When a carer pulls back on the handlebar of a rolling bedside trainer, its base tips slightly on the two chassis legs. We need the piece that then bears on each leg. It sits under a 10 mm steel plate, 43 mm in front of the leg's pivot, and an M6 x 25 screw comes down through that plate. The leg is a coated steel tube 40 mm wide whose top lies 16 mm below the plate when the leg is midway in its pivot's 0.6 mm of upright play, and it swings 11 degrees about the pivot. In normal use the two shouldn't touch. A pull of 150 N, 1.14 m above the pivot and shared by both legs, puts about 2 kN on each piece. The yearly need is 1,600.

The piece rubs on a painted tube without grease, so I turn it from acetal rod, which slides dry and spares the coat. It is 15.2 mm long in a 16 mm gap. That would leave 0.8 mm free, but under the machine's weight the plate sinks 0.3 mm onto the leg's pivot, and 0.5 mm is left. A 40 mm tube may be 0.5 mm oversize, which lifts its top by 0.25 mm, and such a leg still swings 0.25 mm clear. A piece of 15.5 mm would have only 0.2 mm free under the weight, and that leg would rub. With 0.5 mm free, the base still tips only a little before it bears.

As the leg turns 11 degrees, its centre line moves 8 mm sideways under the piece. With a diameter of 22 mm, the far edge comes to 19 mm and still lies within the tube's half width of 20 mm, with only its rim over the tube's rounded corner. With the legs parallel, the 2 kN spread over about 310 mm² gives 6 MPa, which acetal stands for a short pull.

An M6 thread runs right through. An M6 x 25 screw would reach 15 mm into it, and its tip would stay only 0.2 mm short of the rubbing face. That is too little: the screw may be 0.4 mm too long and the plate 0.3 mm too thin, and then the steel tip comes through and scores the coat. So I ask the base's designer for an M6 x 20 in its place, which reaches 10 mm into the piece and ends 5.2 mm short of the face.

The part in CadQuery (millimetres):

```python
"""Glide. It stands as in use: z = 0 is the face that rubs on the leg, and the upper end lies against the plate."""

import cadquery as cq

LEAD_IN = 0.5  # chamfer of shaft ends, bores and seats

GLIDE_LENGTH = 15.2  # 0.8 over the leg midway in its pivot's play, 0.5 under the machine's weight; it bears when the handlebar is pulled back

result = (
    cq.Workplane("XY")
    .circle(22 / 2)
    .extrude(GLIDE_LENGTH)
    .edges("%CIRCLE")
    .chamfer(LEAD_IN)
    .faces(">Z")
    .workplane()
    .cskHole(6, 6 + 0.6, 90)  # for an M6 x 20 through the 10 mm plate; a longer screw could score the leg
)
```
